Sticky pre-rolls are dipped into fluidised kief in this vessel. They hang on a 160 mm circle, their tips reach 94 mm below the deck's top and should stay 15 mm clear of the floor, and their 36 mm holders dip in by 11 mm. The vessel hangs in a 290 mm hole in an earthed steel deck and lifts out for washing. On top it carries a ring of 276 mm bore with six M3 threads on a 315 mm circle; the screws enter from below, and their 5.7 mm heads drop into 6.2 mm deck holes. Underneath hangs an aluminium air chamber with six M4 threads on 208 mm, whose loose porous disc, 196 mm across, must be held down at its edge. The powder can take a static charge. Thirty are made a year.

The tips end 94 mm down and want 15 mm of air, so the floor lies at 110 mm. A round, open vessel in this number is a job for spinning. I use soft 1050 aluminium, 1.5 mm thick, and no press tool is needed.

The mouth is 276 mm, like the ring above, and the holders measure only 196 mm over all. The wall narrows slightly to 270 mm at 45 mm depth, then to 232 mm at the floor. That leads powder back toward the porous disc, though some can rest on the 17 mm of flat floor between the wall's 5 mm bend and the opening, and lets the shell come off its mandrel. The bend between the two cones has a 20 mm radius.

The floor is an annulus with a 190 mm opening. It overlaps the disc by 3 mm all round and clamps it when the six M4 screws are tight.

The flange, 340 mm across, rests on the deck. Its 3.4 mm holes take the ring's screws, whose heads centre the bowl. The shell is powder-coated, but the flange's underside stays bare to earth it. That alone would leave the air chamber insulated by the coating on the floor, and it could charge up and spark in the kief. So the floor's underside is also masked before coating, from the opening out to 224 mm, where the chamber's bare rim bears on it. The six M4 screws press metal on metal there, which earths the chamber through the shell and the deck.

The model, in build123d:

```python
"""Powder bowl."""

import math
from types import SimpleNamespace as Sizes
from build123d import *

def sin(angle):
    return math.sin(math.radians(angle))


def cos(angle):
    return math.cos(math.radians(angle))


def polar(r, angle):
    return r * cos(angle), r * sin(angle)


def circle(d, count, start=0.0):
    """Places on a bolt circle."""
    return [polar(d / 2, start + 360 * k / count) for k in range(count)]


SKIN_T = 1.5
BOWL = Sizes(d=276, flange=340, rim=377, rim_t=11, skirt=1, pcd=315, deep=110, step=45, floor=232, mouth=190, floor_pcd=208)
UP = (Align.CENTER, Align.CENTER, Align.MIN)
CENTRE = ((0, 0),)
CLEAR = {2.5: 2.9, 3: 3.4, 4: 4.5, 5: 5.5, 6: 6.6, 8: 9, 10: 11}  # clearance holes


def peg(d, z0, z1, spots=CENTRE, on=Plane.XY, mode=Mode.ADD):
    """Cylinders from z0 to z1 above a plane."""
    with Locations(*[on.location * Pos(x, y, min(z0, z1)) for x, y in spots]):
        Cylinder(d / 2, abs(z1 - z0), align=UP, mode=mode)


def bore(d, z0, z1, spots=CENTRE, on=Plane.XY):
    peg(d, z0, z1, spots, on, Mode.SUBTRACT)


def outline(points, on=Plane.XY):
    """A closed sketch through points (u, v) or (u, v, corner); a positive corner is a radius, a negative one a chamfer."""
    with BuildSketch(on, mode=Mode.PRIVATE) as sketch:
        with BuildLine():
            Polyline(*[p[:2] for p in points], close=True)
        make_face()
        for u, v, size in (p for p in points if len(p) > 2):
            corner = sketch.vertices().sort_by_distance((u, v, 0))[0]
            fillet(corner, size) if size > 0 else chamfer(corner, -size)
    return sketch.sketch


def half_section(profile):
    """The sketch that a turned piece is revolved from: points (diameter, z) or (diameter, z, corner)."""
    return outline([(d / 2, *rest) for d, *rest in profile], Plane.XZ)


def turn(profile, mode=Mode.ADD):
    revolve(half_section(profile), Axis.Z, mode=mode)


BOWL_SCREWS = circle(BOWL.pcd, 6)


def spun(mandrel, t):
    """The half section of a spun shell from its inner line (diameter, z, inner radius); the metal lies to the right of that line."""
    points, far = [Vector(p[0] / 2, p[1]) for p in mandrel], []
    for k, p in enumerate(points):
        ways = [(b - a).normalized() for a, b in zip(points[max(k - 1, 0):], points[max(k - 1, 0) + 1:k + 2])]
        normals = [Vector(w.Y, -w.X) for w in ways]
        mitre = (normals[0] + normals[-1]).normalized()
        q = p + mitre * t / mitre.dot(normals[0])
        far.append((2 * q.X, q.Y, *[r + math.copysign(t, ways[0].cross(ways[-1]).Z) for r in mandrel[k][2:]]))
    return [*mandrel, *far[::-1]]


def bowl_mandrel():
    b = BOWL
    return [(b.mouth, -b.deep), (b.floor, -b.deep, 5), (b.d - 6, -b.step, 20), (b.d, SKIN_T, 6), (b.flange, SKIN_T)]


BOWL_FLOOR_SCREWS = circle(BOWL.floor_pcd, 6)

# Powder-coated, but masked underneath for earthing: the flange, and the floor out to 224 mm
with BuildPart() as bowl:
    turn(spun(bowl_mandrel(), SKIN_T))
    bore(CLEAR[3], -1, 3, BOWL_SCREWS)
    bore(CLEAR[4], -BOWL.deep - 3, -BOWL.deep + 1, BOWL_FLOOR_SCREWS)

result = bowl.part
```
